Side wall in the frame of a wafer aligner. With a wall opposite, it carries the motor deck and the top plate with the chuck.

- Datum: chuck axis and the ground plate's top. Sizes are to the right, to the rear and up.
- Ground plate: two 3 mm dowels stand out 3 mm, 54.1 mm to the right, at 5 mm in front and 40 mm behind.
- Motor deck: 6 mm thick, underside at 61 mm, edge 51.1 mm to the right. It must sit level.
- Top plate: underside at 132 mm, with a 3.03 mm dowel hole 54.1 mm to the right and 27 mm behind.
- A lift arm passes sideways, 4 mm either side of the axis, never below 74 mm.
- Sheet covers lie against the outside, 58.1 mm to the right, and must come off singly. A motor inside reaches 49.2 mm.
- Sideways push at the top: 50 N, shared by two walls; less than 0.5 mm of movement.
- Clean room; 40 a year.

Stiffness and square assembly decide this wall. It is milled from 6061 aluminium, 8 mm thick, which fits between motor and covers. Take it as standing alone, 42 mm wide all the way up, with half the push: 25 × 132³ / (3 × 69,000 × 1,792) = 0.16 mm. Deck and top plate stiffen it further.

Up to 72 mm the wall is 59 mm long. Above that its front edge steps back to 6 mm behind the axis, which leaves the lift arm 2 mm below and beside it.

A groove 1 mm deep and 6.05 mm high takes the deck's edge. It sets the deck level and carries its weight, so the two M3 screws through the wall only draw it in.

The foot has two sockets reamed 0.03 mm over the dowels, and M4 threads between them. A dowel pressed into the top end places the top plate, held by two M3 screws. Four M3 threads through the wall take the covers, two for the front one and two for the rear.

The part in CadQuery (millimetres):

```python
"""Right cheek. Its inner face lies on x = 0, 50.09 to the right of the chuck's axis."""

import cadquery as cq

SHEET = 0.91
PRESS = 0.02
SLIP = 0.03  # by which the sockets for a pair of dowels are reamed over
PITCH = {2: 0.4, 2.5: 0.45, 3: 0.5, 4: 0.7, 5: 0.8, 6: 1}
CLEAR = {2: 2.4, 2.5: 2.9, 3: 3.4, 4: 4.5, 5: 5.5, 6: 6.6, 8: 9}
COUNTERBORE = {2.5: 5, 3: 6, 4: 8, 5: 10, 6: 12, 8: 15}
DOWEL_D, DOWEL_L, DOWEL_OUT = 3, 8, 3  # pressed in one piece, it stands so far into the next
DOWEL_SEAT, DOWEL_SOCKET, SOCKET_D = DOWEL_L - DOWEL_OUT + 1, DOWEL_OUT + 0.5, DOWEL_D + SLIP
CASE_X = 59
CASE_H = 132
FRONT_SCREW_Z = 64
SIDE_SCREW_Y = -6
COVER_SCREW_Z = (12, FRONT_SCREW_Z)
REAR_SCREW_Y = 40
CHEEK_T = 8
CHEEK_Y = (-11, 48)
CHEEK_STEP = (6, 72)
CHEEK_BOLTS = (4, 28)
CHEEK_X = CASE_X - SHEET - CHEEK_T  # inner faces
CHEEK_DOWELS, TOP_DOWEL_Y, GROOVE, GROOVE_PLAY = (-5, 40), 27, 1, 0.05  # the deck's edge lies in the groove
DECK_Z, DECK_T, DECK_SCREWS, DECK_SINK = 61, 6, (1, 28), 3.5
TOP_SCREW_X = 53.5
TOP_SCREWS_Y = (14, 40)


def tapped(body, face, points, size, depth):
    """Blind threads, with their core holes two pitches deeper."""
    return (
        body.copyWorkplane(face)
        .pushPoints(points)
        .hole(size, depth)
        .pushPoints(points)
        .hole(size - PITCH[size], depth + 2 * PITCH[size])
    )


(front, back), (step_y, step_z) = CHEEK_Y, CHEEK_STEP
middle = CHEEK_T / 2

bottom = cq.Workplane("YX")  # looks down, its points are (y, x)
top = cq.Workplane("XY", origin=(0, 0, CASE_H))
outer = cq.Workplane("YZ", origin=(CHEEK_T, 0, 0))

cheek = (
    cq.Workplane("YZ")
    .polyline([(front, 0), (back, 0), (back, CASE_H), (step_y, CASE_H), (step_y, step_z), (front, step_z)])
    .close()
    .extrude(CHEEK_T)
    .edges("|X")
    .edges(cq.selectors.NearestToPointSelector((middle, step_y, step_z)))
    .fillet(2)
)
cheek = cheek.cut(
    cq.Workplane("XY", origin=(0, 0, DECK_Z))
    .box(2 * GROOVE, 2 * back, DECK_T + GROOVE_PLAY, centered=(True, True, False))
)

# dowels
cheek = cheek.copyWorkplane(bottom).pushPoints([(y, middle) for y in CHEEK_DOWELS]).hole(SOCKET_D, DOWEL_SOCKET)
cheek = cheek.copyWorkplane(top).pushPoints([(middle, TOP_DOWEL_Y)]).hole(DOWEL_D - PRESS, DOWEL_SEAT)

# screws of the deck and the covers
cheek = (
    cheek.copyWorkplane(outer)
    .pushPoints([(y, DECK_Z + DECK_T / 2) for y in DECK_SCREWS])
    .cboreHole(CLEAR[3], COUNTERBORE[3], DECK_SINK)
    .pushPoints([(y, z) for y in (SIDE_SCREW_Y, REAR_SCREW_Y) for z in COVER_SCREW_Z])
    .hole(3)
)

# threads in the bottom and the top
cheek = tapped(cheek, bottom, [(y, middle) for y in CHEEK_BOLTS], 4, 10)
cheek = tapped(cheek, top, [(TOP_SCREW_X - CHEEK_X, y) for y in TOP_SCREWS_Y], 3, 7.5)

result = cheek
```
